When a pool robot's pump stops, the dirt in its filter cartridge must not fall back out of the inlet. A valve on the cartridge's floor prevents this.

Datum: the middle of the floor's upper face, x across, y along.

- Inlet: 23.8 x 129.8 mm, centred on x = 0, y = 55.5.
- Spout of the bottom plate, which carries the floor and reaches 1.8 mm up into the inlet: its mouth, on the same centre, narrows upward from 21 x 127 to 20.5 x 126.5 mm. Under the floor its walls reach out to |x| = 12.8.
- Floor: PP, 2.4 mm thick, with 3 mm holes at x = -15, y = 5, 55.5 and 106.
- Keep off the slots at |x| = 13.8 to 16.2, each 8.6 mm long, at y = ±24, ±72 and ±120.
- Beyond |x| = 14, filter panels pass 1.7 mm above the floor.
- The stream, 8 m³/h upward, must open it about 50°. It closes by itself.
- Leaves, grit and chlorine.
- Fitted by hand; two per robot, 200,000 a year.

A flat rubber sheet that bends along one edge opens with the stream and falls shut without it, and has no hinge that grit could jam. EPDM stands chlorine; the flap is compression moulded from a slug.

It measures 27 x 133 mm, so it laps the inlet by 1.6 mm all round and still stays 0.3 mm off the slots. At 1.5 mm thick it passes under the filter panels. The stream leaves the spout at 0.86 m/s, and its 0.37 kPa over the mouth gives about 0.95 N to lift the flap.

Three small ears on one long edge carry 3 mm studs with 4.4 mm bulbs, which snap through the floor. The ears lie between the slots. The bulbs come right up to the spout's walls, and being soft they give way there. The flap bends just beside them, so the studs stay still. The bulbs strip from the mould's core without slides.

CAD program (CadQuery, mm):

```python
"""Inlet flap."""

import cadquery as cq

INLET_W = 21
INLET_Y = (-8, 119)
CART_WALL = 2.4
FLAP_T = 1.5
FLAP_W = 27
FLAP_STUD_X = -15
FLAP_STUDS = (5, 55.5, 106)


def lathe(corners):
    """The solid of revolution of an outline in r, z."""
    return cq.Workplane("XZ").polyline(corners).close().revolve(360, (0, 0, 0), (0, 1, 0))


def stud(d, grip):
    """Outline of a rubber stud with a bulb, from z = 0 up."""
    return [(d / 2, 0), (d / 2, grip), (d / 2 + 0.7, grip), (d / 2 + 0.7, grip + 0.6), (d / 4, grip + 3.5), (0, grip + 3.5)]


flap = (
    cq.Workplane("XY")
    .center(0, sum(INLET_Y) / 2)
    .rect(FLAP_W, INLET_Y[1] - INLET_Y[0] + FLAP_W - INLET_W)
    .extrude(FLAP_T)
)
tabs = (
    cq.Workplane("XY")
    .pushPoints([(FLAP_STUD_X, y) for y in FLAP_STUDS])
    .rect(5, 10)
    .extrude(FLAP_T)
)
flap = flap.union(tabs)

flap_stud = lathe([(0, 0), *stud(3, CART_WALL)]).rotate((0, 0, 0), (1, 0, 0), 180)
for y in FLAP_STUDS:
    flap = flap.union(flap_stud.translate((FLAP_STUD_X, y, 0)))

result = flap
```
